Bought power supplies slide into bays and need a catch that one finger frees from the front.

Datum: the supply's front face and its left side; y runs inward, x into the supply.

- A pocket in the side, 16.2 high, is 10 deep from the front to y = 38, then 6.2 deep to y = 46.1.
- An M3 thread in the pocket's floor is centred at y = 42, at mid-height.
- The bay wall lies 0.37 outside the supply's side, give or take the same. Its slot runs from y = 13.1 to 23 and is 18 high.
- Handle plates above and below the pocket reach 14 mm in front of the face; stay within that. They leave 35 mm of height between them.

The supply must latch by itself when pushed in and hold when pulled. The finger pushes sideways, with 20 N at most. Exhaust does not reach this end. Technicians look for a colour that marks release points. 24,000 a year.

A springy arm, hook and finger tab in one moulding need only one screw. I choose orange PC-ABS V0, so the release point shows.

The foot is 7.4 long and 3.7 thick, and lies in the shallow end of the pocket under the M3 screw. From it an arm 2.9 thick and 16 high runs forward through the deep part, where it has 4.6 mm to bend.

The barb stands 1.5 outside the supply, so it is 1.1 deep in the wall, and 0.8 when all play is against it. That is less than I would like. The barb's square face at y = 14 holds, and a ramp of 4 in 8 lets it click in.

To clear with 0.3 to spare, the barb must move up to 1.8. A finger about 45 mm from the root then needs some 13 N, taking a modulus of 2,300 MPa, with about 1.1 % strain. The tab is 18 high, 4.4 thick and reaches as far forward as the handle plates.

The model, in FreeCAD:

```python
"""Supply latch. A springy arm with a barb, screwed into the supply's side; its tab stands out in front.

Here x = 0 is the middle of the supply's width, so its left side lies at x = -35.4; y = 0 is its front face, and z = 0 its mid-height.
"""

import math

import FreeCAD as App
import Part
from FreeCAD import Vector

DRAFT = 0.5
SUPPLY_W = 70.8
SUPPLY_CATCH = 14
SUPPLY_ROOT = 38
SUPPLY_ARM = 16
SUPPLY_GRIP = 14
SUPPLY_FOOT = 7.4                               # of the latch; it ends short of its pocket, to leave room for the gate's scar

SUPPLY_SCREW = Vector(2.5 - SUPPLY_W / 2, SUPPLY_ROOT + 4, 0)
Z = Vector(0, 0, 1)


def drafted(points, height):
    """A prism on a counterclockwise outline at z = 0, narrowing upwards by DRAFT, with cones at its inner corners."""
    inset = height * math.tan(math.radians(DRAFT))
    up = Z * height
    corners = [Vector(px, py, 0) for px, py in points]
    count = len(corners)
    inward = [Z.cross(corners[(i + 1) % count] - corners[i]).normalize() for i in range(count)]

    # Each corner has one point on the top's rim, or the three points of an arc
    tops = []
    for i, corner in enumerate(corners):
        before, after = inward[i - 1], inward[i]
        if before.cross(after).z > 0:
            tops.append([corner + up + (before + after) * (inset / (1 + before.dot(after)))])
        else:
            middle = (before + after).normalize()
            tops.append([corner + up + normal * inset for normal in (before, middle, after)])

    faces = [Part.Face(Part.makePolygon(corners + corners[:1]))]
    rim = []
    for i, corner in enumerate(corners):
        j = (i + 1) % count
        start, end = tops[i][-1], tops[j][0]
        if len(tops[i]) == 3:
            angle = math.degrees(inward[i].getAngle(inward[i - 1]))
            rim.append(Part.Arc(*tops[i]).toShape())
            faces.append(Part.makeLine(corner, start).revolve(corner, Z, angle))
        rim.append(Part.makeLine(start, end))
        faces.append(Part.Face(Part.makePolygon([corner, corners[j], end, start, corner])))
    faces.append(Part.Face(Part.Wire(rim)))
    return Part.makeSolid(Part.makeShell(faces))


x, y, root = -SUPPLY_W / 2, SUPPLY_CATCH, SUPPLY_ROOT

arm = drafted(
    [(x + 2.5, -2), (x + 5.4, -2), (x + 5.4, root), (x + 6.2, root), (x + 6.2, root + SUPPLY_FOOT), (x + 2.5, root + SUPPLY_FOOT),
     (x + 2.5, y + 9), (x - 1.5, y + 1), (x - 1.5, y), (x + 2.5, y)],
    SUPPLY_ARM / 2,
)
tab = drafted([(x + 2.3, -SUPPLY_GRIP), (x + 6.7, -SUPPLY_GRIP), (x + 6.7, -0.8), (x + 2.3, -0.8)], 9)
screw = Part.makeCylinder(3.2 / 2, 12, SUPPLY_SCREW - Vector(12 / 2, 0, 0), Vector(1, 0, 0))

half = arm.fuse(tab)
latch = half.fuse(half.mirror(Vector(0, 0, 0), Z)).removeSplitter().cut(screw)

result = latch
Part.show(result)
```
